A pallet stacker stands on two legs that run inside its lowered forks. This is one leg; 600 are needed a year. Datum: x = 0 at the fork face, positive toward the mast; y = 0 on the truck's centre line; z = 0 on the floor.

- A pair of load wheels pivots on a 25 mm pin across the leg at x = -555, y = 250, z = 55. The pair is 200 long and 83 wide and tilts 5° each way. A 6 mm upright pin at y = 300.25 keeps the pivot pin.
- The fork leaves room from y = 188 to 320, up to z = 82. Keep 25 mm off the floor.
- The mast and body walls stand on the leg at z = 80, x = 105 to 230, out to y = 400. A cross bar meets its inner side at x = 100 to 170.
- The lowered carriage reaches x = 90 at y = 320 to 340, and x = 100 at y = 370 to 380.
- Load: 8.2 kN upward at the pivot. Indoor use.

The leg is a cantilever from the mast foot, with little height to work in. I flame-cut it from 50 mm S355 plate, which fills z = 30 to 80, and make it 116 wide. At x = 75, where it begins to widen, the moment is 8.2 kN x 630 mm = 5.2 kN m. Over 48,300 mm³ that is 107 MPa.

A 30 mm radius leads into the foot, which spreads to y = 400 under the mast. The peak at that radius is higher and needs a test.

The wheels sit in a slot 224 x 85, which leaves 1 mm at each side and 12 mm at each end for tilting. A flame cut through 50 mm can stray by that 1 mm, so the slot's long sides are cut 2 mm short and milled to size. Beside it remain two walls of 15.5 mm. At the slot's mast end they see 8.2 kN x 112 mm / 12,900 mm³ = 71 MPa. The pivot pin's two seats are drilled and reamed in line, so that the pin slides through both.

The part in build123d (millimetres):

```python
"""Leg. Runs under a fork, and widens into the foot of the mast.

Here z = 0 is the leg's underside, 30 mm above the floor; x and y are the brief's.
"""

from build123d import *

CUT = Mode.SUBTRACT
FORK_Y = 250
MAST_FRONT = 230
OUTER_W = 125
MAST_REAR = MAST_FRONT - OUTER_W
PIN_D = 25
LEG_T, LEG_W, LEG_NOSE, LEG_ROOT_R = 50, 116, -690, 30
BOGIE_X = -555
ROCKER_T = 8
LOAD_WHEEL_W = 60
SHIM_T = 2
BUSH_FLANGE = 1.5
ROCKER_Y = LOAD_WHEEL_W / 2 + SHIM_T
SLOT_W = 2 * (ROCKER_Y + ROCKER_T + BUSH_FLANGE + 1)
KEEPER_Y = (LEG_W + SLOT_W) / 4
KEEPER_D = 6
FRAME_Y = 402
CHEEK_Y = FRAME_Y - SHIM_T  # the foot's outer edge, 2 mm inside the steel skirt that is slid over the body


def outline(points, plane=Plane.XY):
    """A closed sketch through corners (x, y), or (x, y, radius) where they are rounded."""
    if sum(a[0] * b[1] - b[0] * a[1] for a, b in zip(points, points[1:] + points[:1])) < 0:
        points = points[::-1]
    with BuildSketch(plane) as sketch:
        Polygon(*[p[:2] for p in points], align=None)
        for x, y, *radius in points:
            if radius and radius[0] > 0:
                fillet(sketch.vertices().sort_by_distance((x, y, 0))[0], radius[0])
    return sketch.sketch


def rectangle(x0, x1, y0, y1, radius=0, plane=Plane.XY):
    return outline([(x0, y0, radius), (x1, y0, radius), (x1, y1, radius), (x0, y1, radius)], plane)


def discs(diameter, points, plane=Plane.XY):
    with BuildSketch(plane) as sketch:
        with Locations(*points):
            Circle(diameter / 2)
    return sketch.sketch


def boss(diameter, z0, z1, points=((0, 0),), plane=Plane.XY, mode=Mode.ADD):
    extrude(discs(diameter, points, plane.offset(z0)), z1 - z0, mode=mode)


def through(sketch, reach=2000):
    extrude(sketch, reach, both=True, mode=CUT)


def holes(diameter, points, plane=Plane.XY, depth=None):
    """Through holes, or blind ones that go a depth into the face on the plane."""
    if depth:
        boss(diameter, -depth, 0, points, plane, CUT)
    else:
        through(discs(diameter, points, plane))


inside, outside, root = FORK_Y - LEG_W / 2, FORK_Y + LEG_W / 2, MAST_REAR
with BuildPart() as part:
    extrude(outline([(LEG_NOSE, inside, 40), (MAST_FRONT, inside), (MAST_FRONT, CHEEK_Y), (root, CHEEK_Y), (root, outside, LEG_ROOT_R), (LEG_NOSE, outside, 40)]), LEG_T)
    through(rectangle(BOGIE_X - 112, BOGIE_X + 112, FORK_Y - SLOT_W / 2, FORK_Y + SLOT_W / 2, 8))
    holes(PIN_D, [(BOGIE_X, LEG_T / 2)], Plane.XZ)
    holes(KEEPER_D, [(BOGIE_X, FORK_Y + KEEPER_Y)])

result = part.part
```
